Give the inner segment of a prosthetic finger its outer shape. Origin on the knuckle pin, x along the finger, y to its pad.

It covers a metal core 11 mm wide: a heel of 7 mm radius round the knuckle, cut flat at y = 5, a shoulder that carries this flat on to (7, 5) and slopes down to (13.4, 3.4), and a bar 8.8 mm deep, centred on y = −1, ending round the middle pin at (34, −1). The shell goes on from the fingertip's side after both joints are pinned. An M2 screw head, 3.8 mm across and 2 mm high, then goes onto one end of the middle pin, 5.5 mm from the mid-plane.

The palm's base and the outer segment, each 6.5 mm wide, swing through it at the two joints, by 90° and 82°. Cord screws on the pad side stay reachable; they sit in a block on the core, 6.5 mm wide, that rises to y = 6.2 from x = 10.1 to 24. The palm's hollow has 10 mm radius and is 18.8 mm wide; fingers stand 18.5 mm apart. The soft tip begins 7.6 mm past the middle pin.

It carries 6 N. Sweat, rain. 360 yearly.

The core takes the joint loads, so the shell is a skin that bears 6 N. It is printed in ABS and painted.

Outside, it is 17.6 mm wide and 19 mm deep at the knuckle, which leaves 0.9 mm to the next finger and 0.5 mm in the palm's hollow. It narrows to 16 mm at the waist. The front is rounded to 7 mm past the middle pin, so the tip clears it.

Inside, the pocket follows the core with 0.2 mm all round and is open at the rear, so the shell can slide on. The side walls are then about 3 mm at the knuckle and 2.3 mm at the waist. A slot 6.9 mm wide runs along the pad side, for the swinging parts and the cord screws. The back is slotted only at the joints, up to x = 9 and from x = 26.5, and the bridge between them ties the sides together.

A 3.9 mm hole in one side takes the M2 head, which locks the shell in place.

The model, in build123d:

```python
"""Finger shell."""

import math
from bisect import bisect
from itertools import accumulate
from build123d import *

PLAY = 0.2  # a side, between printed pieces that are pushed together
FAR = 150  # a cut right through
LONG, SHORT, MIDDLE_Y = 34, 31, -1  # knuckle pin to middle pin
LOCK_BORE = 3.9
CORE_W = 11
STRIP_W = 6.5
FRAME_R = 4.4
HEEL_R = 7
HEEL_TOP = 5
CLAMP_X = 13.4
BARREL_R, FRONT_R, BARREL_EDGE, FRONT_EDGE = 9.5, 7, 3.5, 2.5
SHELL_FLOOR, BACK_SLOTS, LIP_ENDS = (-7.4, -7), (9, 7.5), (-2.5, -5.8)
SHELL_ROWS = {
    "finger": [(0, -9.5, 9.5, -8.8, 8.8, 3.5), (9, -9.4, 8.2, -8.6, 8.6, 3.5), (21, -9, 6.3, -8, 8, 3.5), (LONG, -8, 6, -8.3, 8.3, 3.5)],
    "little": [(0, -9.5, 9.5, -8.8, 8.8, 3.5), (9, -9.4, 8.2, -8.6, 8.6, 3.5), (20, -9, 6.3, -8, 8, 3.5), (SHORT, -8, 6, -8.3, 8.3, 3.5)],
    "thumb": [(0, -9.5, 9.5, -12, 12, 4), (10, -12, 8, -12, 12, 4), (24, -9, 6.3, -10, 10, 3.5), (LONG, -8, 6, -10, 10, 3.5)],
}


def section(x, y0, y1, z0, z1, n):
    """A superellipse across X, in two halves."""
    y, z, half, edges = (y0 + y1) / 2, (z0 + z1) / 2, (y1 - y0) / 2, []
    turns = [k * math.pi / 200 for k in range(201)]
    reach = [(abs(math.cos(t)) ** n + abs(math.sin(t)) ** n) ** (-1 / n) for t in turns]
    for high in (z1 - z, z0 - z):
        fine = [Vector(x, y + half * r * math.cos(t), z + high * r * math.sin(t)) for t, r in zip(turns, reach)]
        run = [0, *accumulate((b - a).length for a, b in zip(fine, fine[1:]))]
        spots = [(bisect(run, s := run[-1] * k / 12) - 1, s) for k in range(1, 12)]
        points = [fine[0], *(fine[i] + (fine[i + 1] - fine[i]) * ((s - run[i]) / (run[i + 1] - run[i])) for i, s in spots), fine[-1]]
        ways = [Vector(0, 0, math.copysign(run[-1] / 12, way * high)) for way in (1, -1)]
        edges.append(Edge.make_spline(points, ways, parameters=list(range(13)), scale=False))
    return Wire(edges)


def rounded(row, depth, edge):
    """Rows that close an end over depth: round in Y, and drawn in by edge on each side in Z."""
    x, y0, y1, z0, z1, n = row
    y, half = (y0 + y1) / 2, (y1 - y0) / 2
    rows = [(x + depth * math.sqrt(1 - f * f), y - half * f, y + half * f, z0 + edge * (1 - f), z1 - edge * (1 - f), n)
            for f in (0.98, 0.93, 0.85, 0.75, 0.6, 0.45, 0.3, 0.15)]
    return rows if depth > 0 else rows[::-1]


def even(rows, count):
    """Rows at even steps, on curves through the given ones that never overshoot them."""
    steps = [math.hypot(b[0] - a[0], max(abs(v - u) for u, v in zip(a[1:5], b[1:5]))) for a, b in zip(rows, rows[1:])]
    rates = [[(v - u) / h for u, v in zip(a, b)] for a, b, h in zip(rows, rows[1:], steps)]
    slopes = [rates[0], *([2 * p * q / (p + q) if p * q > 0 else 0 for p, q in zip(a, b)] for a, b in zip(rates, rates[1:])), rates[-1]]
    out = []
    for i in range(count):
        s, k = i * sum(steps) / (count - 1), 0
        while k < len(steps) - 1 and s > steps[k]:
            s, k = s - steps[k], k + 1
        t, h = s / steps[k], steps[k]
        out.append([(1 + 2 * t) * (1 - t) ** 2 * a + t * (1 - t) ** 2 * h * p + t * t * (3 - 2 * t) * b + t * t * (t - 1) * h * q
                    for a, b, p, q in zip(rows[k], rows[k + 1], slopes[k], slopes[k + 1])])
    return out


def body(rows, start=None, end=None, count=24):
    """A smooth loft along X. start and end are (depth, edge) of a rounded end."""
    rows = [*(rounded(rows[0], -start[0], start[1]) if start else []), *rows, *(rounded(rows[-1], *end) if end else [])]
    return Solid.make_loft([section(*row) for row in even(rows, count)])


def rod(d, start, end, at=(0, 0), plane=Plane.XY):
    """A cylinder along the plane's normal."""
    return plane.location * Pos(*tuple(at)[:2], min(start, end)) * Solid.make_cylinder(d / 2, abs(end - start))


def both(width):
    return -width / 2, width / 2


def outline(points):
    """A flat face through the points."""
    face = Face(Wire.make_polygon([Vector(p) for p in points]))
    return face if face.normal_at().Z > 0 else -face


def patch(x, y):
    return outline([(x[0], y[0]), (x[1], y[0]), (x[1], y[1]), (x[0], y[1])])


def middle_joint(length):
    return Vector(length, MIDDLE_Y)


def core_side(length, grow=0):
    """Side view of the core's two frames."""
    with BuildSketch() as side:
        Circle(HEEL_R + grow)
        add(patch(both(FAR), (HEEL_TOP + grow, FAR)), mode=Mode.SUBTRACT)
        add(outline([(0, 0), (0, HEEL_TOP + grow), (HEEL_R, HEEL_TOP + grow), (CLAMP_X, MIDDLE_Y + FRAME_R + grow), (CLAMP_X, 0)]))
        SlotCenterPoint((length / 2, MIDDLE_Y), middle_joint(length), 2 * (FRAME_R + grow))
    return side.sketch


kind = "finger"
pin_side = -1

length = SHELL_ROWS[kind][-1][0]
rear, front = BACK_SLOTS[0], length - BACK_SLOTS[1]
with BuildPart() as skin:
    add(body(SHELL_ROWS[kind], (BARREL_R, BARREL_EDGE), (FRONT_R, FRONT_EDGE)))
    with BuildSketch():
        add(core_side(length, PLAY))
        add(patch((-FAR, 0), (-HEEL_R - PLAY, HEEL_TOP + PLAY)))
        for end, side in zip(LIP_ENDS, (-FAR, FAR)):  # the lips over the core end blunt, on the back and on the pad side
            add(patch((-FAR, end), (0, side)))
    extrude(amount=CORE_W / 2 + PLAY, both=True, mode=Mode.SUBTRACT)
    with BuildSketch():  # open along the pad side, and slotted on the back at both joints
        add(outline([(-FAR, FAR), (-FAR, -FAR), (rear, -FAR), (rear, SHELL_FLOOR[0]), (length / 2, SHELL_FLOOR[0]),
                     (front, SHELL_FLOOR[1]), (front, -FAR), (FAR, -FAR), (FAR, FAR)]))
    extrude(amount=STRIP_W / 2 + PLAY, both=True, mode=Mode.SUBTRACT)
    add(rod(LOCK_BORE, 0, pin_side * FAR, middle_joint(length)), mode=Mode.SUBTRACT)

result = skin.part
```
